The last piece of a robot arm carries the suction cup and is held upright by a levelling link. Datum: the wrist shaft's axis and the arm's middle plane.

- Shaft 6 mm. Sleeves with 10 mm flanges clamp the part between them, 28 mm apart, with 2.2 kN.
- Link pin 20 mm ahead and 44 mm above: a 7.03 mm shank, pressed from the left through 5 mm of metal lying 3.8 to 8.8 mm left of the middle. The link moves just right of that.
- Cup axis 40 mm ahead, vertical. Cup below and hose barb above have M5 threads 4.5 mm long and 8 mm flat seals. Air passes between them.
- Forearm plates are 38 mm apart. At worst a 6 mm cross bar comes to 0.6 mm ahead of and 32 mm above the axis.
- Load 4.9 N at the cup; 10 N at the pin.
- 1,000 a year.

Shaft, pin and cup lie in three directions from each other, and their places set whether the cup hangs straight. One solid piece keeps them true. At 1,000 a year I mill it from aluminium 6061.

The hub is 28 mm wide to fill the space between the sleeves. Its 7 mm radius gives their 10 mm flanges a full face. Clamping alone holds the block on the shaft.

From the hub a foot drops forward. It is 10 mm thick, from 15 to 25 mm below the axis, so both M5 threads fit in one straight hole with a gap between. Its flat top and sole take the seals.

Upward, only a 5 mm lever remains, beside the link's path. It ends in a 9 mm radius round the pin and passes the cross bar with about 1.5 mm. The pin is pressed in from the left, so its hole has a 0.3 mm lead-in on the lever's left face; on the right face, where the pin comes out, it would leave the 7.03 mm shank to start on the sharp edge of a 7 mm hole. The loads are small; access and clearance shape this part.

The model, in build123d:

```python
"""Wrist block, lying on its side: x points ahead, y up and z to the right, from the shaft's axis in the arm's middle plane."""

import math
from build123d import *

TOOL_AHEAD = 40
FRONT_LEVER = (20, 44)
LEAD = 0.3  # lead-in chamfer
LINK_T = 5
LINK_GAP = 1.2
LINK_STEP = LINK_T + LINK_GAP
REAR_LINK_X = -15
TRIANGLE_X = REAR_LINK_X + LINK_STEP
PIVOT_D = 6
PIN_D = 7
WRIST_W, WRIST_HUB_R, WRIST_EYE_R = 28, 7, 9
WRIST_SOLE, WRIST_DECK, WRIST_NOSE = -25, -15, 47
PORT_D = 5


def turned(point, angle):
    c, s = math.cos(math.radians(angle)), math.sin(math.radians(angle))
    return (point[0] * c - point[1] * s, point[0] * s + point[1] * c)


def polar(radius, angle):
    return turned((radius, 0), angle)


def plus(*points):
    return tuple(map(sum, zip(*points)))


def wrap(*circles):
    """The face inside a line drawn anticlockwise round circles (x, y, r); r < 0 is a hollow corner, 0 a sharp one."""
    normals, edges = [], []
    for (x0, y0, r0), (x1, y1, r1) in zip(circles, circles[1:] + circles[:1]):
        normals.append(math.degrees(math.atan2(y1 - y0, x1 - x0) - math.acos((r0 - r1) / math.hypot(x1 - x0, y1 - y0))))
    on = lambda circle, angle: plus(circle[:2], polar(circle[2], angle))
    for k, circle in enumerate(circles):
        a, b = normals[k - 1], normals[k]
        if circle[2]:
            sweep_angle = (b - a) % 360 if circle[2] > 0 else -((a - b) % 360)
            edges.append(Edge.make_three_point_arc(on(circle, a), on(circle, a + sweep_angle / 2), on(circle, b)))
        edges.append(Edge.make_line(on(circle, b), on(circles[(k + 1) % len(circles)], b)))
    return Face(Wire(edges))


def at(points, z, facing=1):
    """Places for holes that enter a face at z, which looks along +z (1) or -z (-1)."""
    return Locations(*[Plane((*p, z), z_dir=(0, 0, facing)) for p in points])


def seat(d):
    """A reamed through hole with its lead-in."""
    CounterSinkHole(d / 2, d / 2 + LEAD, counter_sink_angle=90)


def wrist_outline(lever):
    r, x = 3, WRIST_NOSE - 3
    return wrap((0, 0, WRIST_HUB_R), (20, WRIST_SOLE + r, r), (x, WRIST_SOLE + r, r), (x, WRIST_DECK - r, r), (23, WRIST_DECK + 7, -7),
                *[(*FRONT_LEVER, WRIST_EYE_R)] * lever)


with BuildPart() as block:
    extrude(wrist_outline(lever=False), WRIST_W / 2, both=True)
    extrude(Plane.XY.offset(TRIANGLE_X) * (wrist_outline(lever=True) - wrist_outline(lever=False)), LINK_T)
    with at([(0, 0)], WRIST_W / 2):
        seat(PIVOT_D)
    with at([FRONT_LEVER], TRIANGLE_X, -1):  # the pin is pressed in from the left
        seat(PIN_D)
    with Locations(Plane((TOOL_AHEAD, WRIST_DECK, 0), z_dir=(0, 1, 0))):
        Hole(PORT_D / 2, WRIST_DECK - WRIST_SOLE + 1)  # M5 for cup and barb

result = block.part
```
